Datum: middle of the underside; x across, y rearward, z up, in mm.
- Carries one wafer cassette: 143 long, 178 wide, 114 across the feet, 172 to the wafer tops, 1.5 kg. Wafers must lean one way. Hands grip it from both sides.
- A lid rests on the rim at z 90 (front, to y −74), 131 (y −47 to 54) and 195 (from y 81). Its edge hangs 6 down outside the rim, with inner faces at x ±125.4 in front and ±127.4 at the rear step. At the rear the edge has two gaps for lugs, 45.6 wide, centred at x ±85.
- The lid's roof is at z 240.5 inside at y −74 and falls 8° rearward. Wafers need 3 below it.
- Lid pins: x ±85, y 137, z 213; 6 thick and 4.5 over flats at their inner ends, widening outward by 0.55° a side, between cheeks 38.6 apart. They leave upward and rearward at 55°. Pegs, 3 thick, reach 2.3 in from each cheek and circle the pin 7.4 from its axis as the lid turns.
- Latches, 25 wide, pivot at x ±85, y −113, z 45 on 4 mm stubs that project 2.3 each side.
- Must drain charge to a steel shelf. Washed at 50 °C.
- 6,400 a year.

Static-dissipative polycarbonate drains the charge and stands the wash. At this volume a mould pays.

The seat slopes 8° to match the roof, so the wafers lean rearward against their slots. It is raised on a hollow plinth to bring their edges within 3 mm of the roof. The feet have 1 mm of play a side, between steps that flare outward to lead them in. An open gutter beside the plinth is easy to rinse.

The shell's walls are 2.5 mm: the steps and plinth are shells, because solid ones would sink. A collar under the rim gives fingers a ledge and sits inside the lid's edge, about 0.5 mm away at the closest places.

Two rear lugs carry 38 mm knuckles with slots, 4.8 mm wide at the inner end and 5.6 mm at the outer, which let the flatted pins out at 55°. Two pairs of ears, 25.6 mm apart, take the latches. Side cores form these bores, and the sprue's mark hides under the seat.

CAD program (FreeCAD, mm):

```python
"""Box base. Stepped tub with two hinge lugs at the rear and two pairs of latch ears at the front."""

from math import atan2, copysign, cos, radians, tan

import FreeCAD as App
import Part
from FreeCAD import Vector

CASSETTE_FEET, CASSETTE_H = 114, 172  # over its feet, and from them to the wafers' top edges
WALL, CORNER_R, PLAY = 2.5, 10, 0.3
TILT = 8  # the cassette leans back so that its wafers don't rattle
SLOPE = tan(radians(TILT))
RIM_LOW, RIM_MID, RIM_HIGH, BOX_H = 90, 131, 195, 243
REACH = 200  # beyond the box on every side
RIM = [(-REACH, RIM_LOW), (-74, RIM_LOW), (-47, RIM_MID), (54, RIM_MID), (81, RIM_HIGH), (REACH, RIM_HIGH)]
GRIP = [(-REACH, 77), (-68, 77), (-42, 116), (71, 116), (90, 57), (REACH, 57)]  # underside of the collar
TUB = (0, 106, -105, 105), (200, 113, -112, 112)
COLLAR = (50, 124, -117, 111), (200, 127, -120, 114)
TUB_BAY = (15, 36, -110, -95), (85, 39, -116, -101)
TUNNEL_HALF, TUNNEL_Y = 69, 40
PLINTH = (-10, 76, -78, REACH), (200, 72, -74, REACH)  # hollow; it holds the cassette up to the roof panel
# the rim's upper slope runs on and leads the cassette in
RAMP_FOOT = tuple((3 * a - b) / 2 for a, b in zip(RIM[3], RIM[4]))
PLINTH_TOP = [(-REACH, RAMP_FOOT[1]), RAMP_FOOT, *RIM[4:]]
SEAT_Y, SEAT_PLAY, HEADROOM = 32, 1, 3  # where the support wall's plane meets z = 0, room beside the feet and over the wafers
GUIDE_H, FLARE_W, FLARE_H = 6, 13.5, 17  # steps beside the cassette's feet and their lead-in
BASE_GATE = Vector(0, -10, 51)
SPRUE_D = 4.4
BAY_SPLAY = 28
FLOOR_R = 4
CHANNEL_Y = -74
TUB_REAR = TUB[1][3]
SEAT_DIR = Vector(0, SLOPE, 1).normalize()
SEAT = Vector(0, CHANNEL_Y, BOX_H) - SEAT_DIR * (WALL + HEADROOM + CASSETTE_H)
SUPPORT_FOOT = Vector(0, SEAT_Y, 0) + SEAT_DIR * SEAT_DIR.dot(SEAT - Vector(0, SEAT_Y, 0))
SUPPORT = App.Placement(SUPPORT_FOOT, App.Rotation(Vector(1, 0, 0), 90 - TILT))
HINGE_X, HINGE_Y, HINGE_Z = 85, 137, 213
HINGE_PIN, PIN_FLATS, PIN_TAPER, SLOT_ANGLE = 6, 4.5, 0.55, 55  # flatted pin in a slotted knuckle
LUG_W, LUG_KNEE, KNUCKLE_W, KNUCKLE_R = 32, 127, 38, 5.5
GUSSET_PITCH, GUSSET_Z = 23, 180  # two under each lug
CHEEK_T = 2.5
CHEEKS_W = KNUCKLE_W + 2 * (PLAY + CHEEK_T)
PIN_END = HINGE_X - CHEEKS_W / 2 + 0.5
PIVOT_Y, PIVOT_Z, PIVOT_PIN, EAR_T = -113, 45, 4, 2.4
EAR = (PIVOT_Z - 5, EAR_T / 2, -117, -100), (78, EAR_T / 2 + 0.4, -117.4, -100)
LATCH_W = 25


def outline(points, z=0, grow=0, bends=None):
    """Counterclockwise profile at height z, with its corners rounded by bends and then its sides moved out by grow."""
    points = [Vector(x, y, z) for x, y in points]
    bends = bends or [0] * len(points)
    corners = []
    for i, point in enumerate(points):
        a = (point - points[i - 1]).normalize()
        b = (points[(i + 1) % len(points)] - point).normalize()
        turn = atan2(a.cross(b).z, a.dot(b))
        tip = point + (Vector(a.y, -a.x, 0) + a * tan(turn / 2)) * grow
        radius = bends[i] + copysign(grow, grow * turn) if bends[i] else 0
        length = radius * tan(abs(turn) / 2)
        middle = tip + (b - a).normalize() * (radius / cos(turn / 2) - radius)
        corners.append((tip - a * length, middle, tip + b * length))
    edges = []
    for i, (start, middle, end) in enumerate(corners):
        edges.append(Part.LineSegment(corners[i - 1][2], start).toShape())
        if bends[i]:
            edges.append(Part.Arc(start, middle, end).toShape())
    return Part.Wire(edges)


def block(low, high, inset=0, corner=CORNER_R, splay=0):
    """Drafted block between two plans, with its sides moved in by inset."""
    plans = []
    for z, half, front, rear in (low, high):
        plan = [(-half, front), (half, front), (half + splay, rear), (-half - splay, rear)]
        plans.append(outline(plan, z, -inset))
    part = Part.makeLoft(plans, True, True)
    if corner:
        sides = [e for e in part.Edges if low[0] + 1 < e.CenterOfMass.z < high[0] - 1]
        part = part.makeFillet(corner - inset, sides)
    return part


def under(line, lift=0, bend=8):
    """All that lies under a line of (y, z) points, moved outward by lift."""
    points = [(-REACH, -REACH), (REACH, -REACH), *line[::-1]]
    bends = [bend if abs(y) < REACH else 0 for y, z in points]
    part = Part.Face(outline(points, -REACH, lift, bends)).extrude(Vector(0, 0, 2 * REACH))
    part.Placement = App.Placement(Vector(), App.Rotation(Vector(1, 1, 1), 120))  # x to y, y to z
    return part


def trough(y, z, half, way, inset):
    """Channel that slopes by TILT. Its floor passes through (y, z); it opens upward (way = 1) or downward (-1)."""
    section = [(-half, 0), (half, 0), (half + 3, 40), (-half - 3, 40)]
    part = Part.Face(outline(section, -REACH, inset, [WALL / 2] * 4)).extrude(Vector(0, 0, 2 * REACH))
    part.Placement = App.Placement(Vector(0, y, z), App.Rotation(Vector(1, 0, 0), 90 * way - TILT))
    return part


def cradle(inset):
    """The seat in the plinth: a sloping floor between two flared steps, and a support wall square to it"""
    floor = CASSETTE_FEET / 2 + SEAT_PLAY
    step, lip = floor + PLAY, GUIDE_H + FLARE_H
    side = [(floor, 0), (step, GUIDE_H), (step + FLARE_W, lip), (REACH, lip), (REACH, REACH)]
    section = side + [(-x, z) for x, z in side[::-1]]
    bends = [SEAT_PLAY if z == 0 else 0 for x, z in section]
    part = Part.Face(outline(section, inset - WALL, WALL - inset, bends)).extrude(Vector(0, 0, REACH))
    part.Placement = SUPPORT
    return part


def base_form(inset=0):
    """The outside of the base, or with inset = WALL the room for the cassette"""
    plinth = block(*PLINTH, -inset).cut(cradle(inset)).common(under(PLINTH_TOP, inset - WALL))
    form = block(*TUB, inset)
    if inset:
        form = form.cut(Part.makeBox(2 * REACH, 2 * REACH, REACH, Vector(-REACH, -REACH, inset - REACH)))
    form = form.fuse(block(*TUB_BAY, inset, corner=0, splay=BAY_SPLAY))
    form = form.fuse(block(*COLLAR, inset).cut(under(GRIP, inset, bend=4)))
    form = form.cut(plinth)  # an open gutter runs round it
    form = form.makeFillet(FLOOR_R - inset, [e for e in form.Edges if e.CenterOfMass.z < inset + 0.01])
    return form.cut(trough(TUNNEL_Y, 0, TUNNEL_HALF, -1, inset))  # between the two runners


def hinge_core():
    """The side core that forms the bore and the entry slot of the right knuckle."""
    pin = Vector(PIN_END, HINGE_Y, HINGE_Z)
    flare = REACH * tan(radians(PIN_TAPER))
    bore_r = (HINGE_PIN + PLAY) / 2
    bore = Part.makeCone(bore_r, bore_r + flare, REACH, pin, Vector(1, 0, 0))
    sections = []
    for x, grow in (0, 0), (REACH, flare):
        low, high, half = -grow, 2 * KNUCKLE_R + grow, (PIN_FLATS + PLAY) / 2 + grow
        corners = [(low, -half), (high, -half), (high, half), (low, half), (low, -half)]
        sections.append(Part.makePolygon([pin + Vector(x, y, z) for y, z in corners]))
    slot = Part.makeLoft(sections, True, True).rotated(pin, Vector(1, 0, 0), SLOT_ANGLE)
    return bore.fuse(slot)


def pivot_core():
    """The side core that forms the holes in the ears of the right latch."""
    start = Vector(HINGE_X - LATCH_W / 2 - EAR_T - 1, PIVOT_Y, PIVOT_Z - PLAY / 2)
    return Part.makeCylinder((PIVOT_PIN + PLAY) / 2, REACH, start, Vector(1, 0, 0))


def lug_plan(width, rise):
    """Plan at a height above the hinge pin, for sides that are drafted by 1 degree away from the pin"""
    return HINGE_Z + rise, width / 2 - abs(rise) * tan(radians(1)), HINGE_Y - 30, HINGE_Y + 30


gusset = block((GUSSET_Z, 0.8, TUB_REAR, TUB_REAR + 1), (RIM_HIGH - WALL, 1, TUB_REAR, LUG_KNEE + 2), corner=0)
profile = [(TUB_REAR, RIM_HIGH), (TUB_REAR, RIM_HIGH - WALL), (LUG_KNEE + 3, RIM_HIGH - WALL),
           (HINGE_Y - 2, HINGE_Z), (HINGE_Y - KNUCKLE_R, HINGE_Z), (LUG_KNEE, RIM_HIGH), (TUB_REAR, RIM_HIGH)]
lug = Part.Face(Part.makePolygon([Vector(HINGE_X - LUG_W, y, z) for y, z in profile])).extrude(Vector(2 * LUG_W, 0, 0))
lug = lug.common(block(lug_plan(LUG_W, -25), lug_plan(LUG_W, 0), corner=0).translated(Vector(HINGE_X, 0, 0)))
knuckle_end = Vector(HINGE_X - CHEEKS_W / 2, HINGE_Y, HINGE_Z)
knuckle = Part.makeCylinder(KNUCKLE_R, CHEEKS_W, knuckle_end, Vector(1, 0, 0))
knuckle = knuckle.rotated(knuckle_end, Vector(1, 0, 0), SLOT_ANGLE - 90)  # its seam falls into the slot
sides = block(lug_plan(KNUCKLE_W, -25), lug_plan(KNUCKLE_W, 0), corner=0)
sides = sides.fuse(block(lug_plan(KNUCKLE_W, 0), lug_plan(KNUCKLE_W, 25), corner=0))
lug = lug.fuse(knuckle).common(sides.translated(Vector(HINGE_X, 0, 0)))
lug = lug.fuse([gusset.translated(Vector(HINGE_X + way * GUSSET_PITCH / 2, 0, 0)) for way in (-1, 1)])
lug = lug.cut(hinge_core())

ear = block(*EAR, corner=0)
ear_pitch = LATCH_W + 2 * PLAY + EAR_T
ears = Part.makeCompound([ear.translated(Vector(HINGE_X + way * ear_pitch / 2, 0, 0)) for way in (-1, 1)])
ears = ears.cut(block(*TUB, WALL / 2)).cut(pivot_core())

base = base_form().common(under(RIM))
base = base.cut(base_form(WALL))
for fitting in (lug, ears):
    base = base.fuse([fitting, fitting.mirror(Vector(0, 0, 0), Vector(1, 0, 0))])
# the sprue's root, drilled back, lies high up under the seat
base = base.fuse(Part.makeCylinder(SPRUE_D / 2, WALL, BASE_GATE))
base = base.cut(Part.makeCone(SPRUE_D / 2, 0, 0.3 * SPRUE_D, BASE_GATE))

result = base.removeSplitter()
Part.show(result)
```
